- A glue dispenser's tank has a pressure regulator and a dump valve. This part carries both on the conveyor's rail, within the operator's reach.
- Datum: the rail's outer face, where the regulator's axis crosses the centreline of the lower slot; x to the regulator's inlet side, z up, in mm.
- Rail: slot for M6 nuts; its underside is at z −17. Behind and below it there is free space.
- Regulator: body 32 × 26, centred at (0, −55), with through holes for M3 at (−11, −63) and (11, −47). Its knob reaches z −20.
- Dump valve: body 30 × 40, centred at (−110, −43), with through holes for M4 at (−108, −30) and (−108, −56).
- Both are screwed on from the operator's side, and replaced from there.
- Together they weigh about 0.25 kg, with gauge and fittings.
- Need: 12 a year.

Neither unit fits the rail's slot directly: one has M3 holes set diagonally, the other M4 holes one above the other. A flat plate adapts both, and brings them off the rail as one set.

It is 146 × 85, laser cut from S235 and zinc plated. The thickness of 5 comes from the threads: it has room for seven turns of M4 and ten of M3, so no nuts have to be held behind the plate. The weight, about 2.5 N, would allow far thinner sheet.

All four tapped holes lie at least 30 below the slot, and so below the rail's underside. A screw that is a little long comes out into free space instead of jamming on the rail.

Two 6.6 holes, 50 apart, take the M6 screws. They lie in the slot's line between the two units, where a key reaches them past the regulator's knob. The corners are rounded to 5, since hands work here.

The model, in FreeCAD:

```python
"""Glue air plate. Lies on the rail at y = 0, and carries tank regulator and dump valve.

x counts from the conveyor's middle and z from the floor: the brief's datum lies at x = 315, z = 745.
"""

import FreeCAD as App
import Part
from FreeCAD import Vector

GRID = 30
FOOT_BAR_Z = 113
LEG_Z, LEG_L = FOOT_BAR_Z + GRID / 2, 600
RAIL_H = 70
RAIL_SLOT = 18
AXIS_Z = LEG_Z + LEG_L + RAIL_H / 2
UPPER_SLOT = AXIS_Z + RAIL_SLOT
LOWER_SLOT = AXIS_Z - RAIL_SLOT
SOLENOID_HOLES = 26
SOLENOID_Z = UPPER_SLOT + 2
AIR_PLATE_X, AIR_PLATE_Z, AIR_PLATE_T, AIR_PLATE_SCREW_X = (188, 334), (672, 757), 5, (235, 285)
MINI_AT, DUMP_AT = (315, 690), (205, 702)
MINI_HOLES = ((-11, -8), (11, 8))
CLEAR = {3: 3.4, 4: 4.5, 5: 5.5, 6: 6.6, 8: 9}
Y = Vector(0, 1, 0)


def rod(d, start, way, length):
    return Part.makeCylinder(d / 2, length, Vector(*start), way)


def block(xs, ys, zs):
    size = [abs(b - a) for a, b in (xs, ys, zs)]
    return Part.makeBox(*size, Vector(min(xs), min(ys), min(zs)))


def about(size):
    return -size / 2, size / 2


AIR_PLATE_TAPS = {3: [(MINI_AT[0] + x, AIR_PLATE_T, MINI_AT[1] + z) for x, z in MINI_HOLES],
                  4: [(DUMP_AT[0] + SOLENOID_Z - UPPER_SLOT, AIR_PLATE_T, DUMP_AT[1] + z) for z in about(SOLENOID_HOLES)]}

plate = block(AIR_PLATE_X, (0, AIR_PLATE_T), AIR_PLATE_Z)
plate = plate.makeFillet(5, [e for e in plate.Edges if abs(e.Length - AIR_PLATE_T) < 1e-6])

bores = [rod(CLEAR[6], (x, 0, LOWER_SLOT), Y, AIR_PLATE_T) for x in AIR_PLATE_SCREW_X]
for d, holes in AIR_PLATE_TAPS.items():
    for hole in holes:
        bores.append(rod(d, hole, -Y, AIR_PLATE_T))

result = plate.cut(bores)
Part.show(result)
```
